- Carries the wand's weight behind a vacuum nozzle and rolls over carpet and hard floors without marking them.
- It turns on a fixed Ø5 steel axle, 18.5 mm above the floor.
- The cheeks beside it are 62 mm apart. Above it is a round cover with a 20 mm inside radius about the axle.
- Worst load: 100 N, when someone leans on the wand. Dust and hair get in; nobody oils it.
- 300,000 a year.

The axle's height gives the diameter, 37 mm, which leaves 1.5 mm under the cover. A length of 55 mm spreads the load on soft carpet.

Solid plastic of this size would sink and cool slowly, so it is moulded in polypropylene as a rim, a 2.4 mm web at mid-length and a thin hub, cored from both ends and parted round the middle. A further thin ring stands between rim and hub.

The rim is crowned: its radius falls by about 1 mm toward the ends, which are rounded, so no sharp edge bears on the floor.

The hub is 61.5 mm long and locates the roller between the cheeks with 0.25 mm a side. Its bore is 5.25 mm over the middle 12 mm only and widens outward for the cores. On that land 100 N gives 100 / (12 × 5) = 1.7 MPa, low enough to run dry. The gate's scar sits in a 0.5 mm pocket, clear of the cheek.

The part in CadQuery (millimetres):

```python
"""Roller."""

from math import radians, tan
import cadquery as cq

draft = 0.6
play = 0.25
axle_d = 5
knuckle_x = 34
cheek_t = 3
roller_d, roller_l, hub_end = 37, 55, knuckle_x - cheek_t - play
hub_land, gate_pocket = 6, 0.5
slope = tan(radians(draft))

r, end, bore = roller_d / 2, roller_l / 2, (axle_d + play) / 2
half = (
    cq.Sketch()
    .arc((r, 0), (r - 0.4, end / 2), (r - 1.1, end))
    .segment((r - 3.1, end))
    .segment((r - 3.4, 1.2))
    .segment((10.3, 1.2))
    .segment((10, end + 1.4))
    .segment((8.7, end + 1.4))
    .segment((8.4, 1.2))
    .segment((4.9, 1.2))
    .segment((4.55, hub_end))
    .segment((bore + (hub_end - hub_land) * slope, hub_end))
    .segment((bore, hub_land))
    .segment((bore, 0))
    .close()
    .assemble()
    .vertices(cq.selectors.NearestToPointSelector((r, end, 0)))
    .fillet(1.5)
)
pocket = (
    cq.Workplane("XY", origin=(0, 0, hub_end - gate_pocket))
    .box(6, 3, gate_pocket, centered=(False, True, False))
)
roller = (
    cq.Workplane("XZ")
    .placeSketch(half)
    .revolve(360, (0, 0, 0), (0, 1, 0))
    .cut(pocket)  # sinks the gate's scar
    .mirror("XY", union=True)
)

result = roller
```
